The two front uprights of a robot's ball tower have no cross member near the top, because balls leave there. A light tie must keep them from spreading, and it also carries some wiring.

- The uprights are 25.4 mm square tubes, centred 305 mm either side of the middle, with their front faces in one plane.
- Each has one hole for a 4.8 mm blind rivet with a 14 mm head, at the same height.
- Welding may leave the spacing 1 mm out either way.
- A side knock spreads the uprights with up to 200 N (estimate). Other members resist when they are pushed together.
- Three leads of 2.5 mm run along the part, side by side, under cable ties.
- The robot is close to its mass limit.

One a year.

Only a pull has to be carried, so a flat strip will do. It is 6061, laser-cut, 3 mm thick, 12.7 mm high and 635.4 mm long, flush with the outer sides of the uprights. It weighs about 65 g.

The height covers the three leads, which take 7.5 mm, and the ties go round strip and leads together.

One end has a round 5.5 mm hole that locates the strip. The other has a slot 7.5 mm long and 5.5 mm high. Round a 4.8 mm rivet it gives 1.35 mm either way, enough for the welding error. The rivet's head clamps the strip, and if it slips it comes to bear on the slot's end.

The weakest section is beside the holes: (12.7 - 5.5) x 3 = 21.6 mm². At 200 N the stress is 9 MPa.

In compression the strip would buckle at about 50 N. That is accepted, since other members take that load.

The model, in CadQuery:

```python
"""Front brace."""

import cadquery as cq

TUBE = 25.4
STRIP = 3
CLEAR = {3: 3.4, 4: 4.5, 5: 5.5, 6: 6.6}  # clearance holes, by thread
WIDE_HOLE = 7.5  # length of the slot under the rivet's head: it takes up the weldment's 1 mm
SIDE_Y = 305  # from the middle to each upright's centre line
OUT_Y = SIDE_Y + TUBE / 2
FRONT_BRACE_H = 12.7

height = FRONT_BRACE_H
span = (-OUT_Y, OUT_Y)
rivets = (-SIDE_Y, SIDE_Y)

bar = (
    cq.Workplane("XY")
    .rect(span[1] - span[0], height)
    .pushPoints([(rivets[0], 0)])
    .circle(CLEAR[5] / 2)
    .pushPoints([(rivets[1], 0)])
    .slot2D(WIDE_HOLE, CLEAR[5])
    .extrude(STRIP)
)

result = bar
```
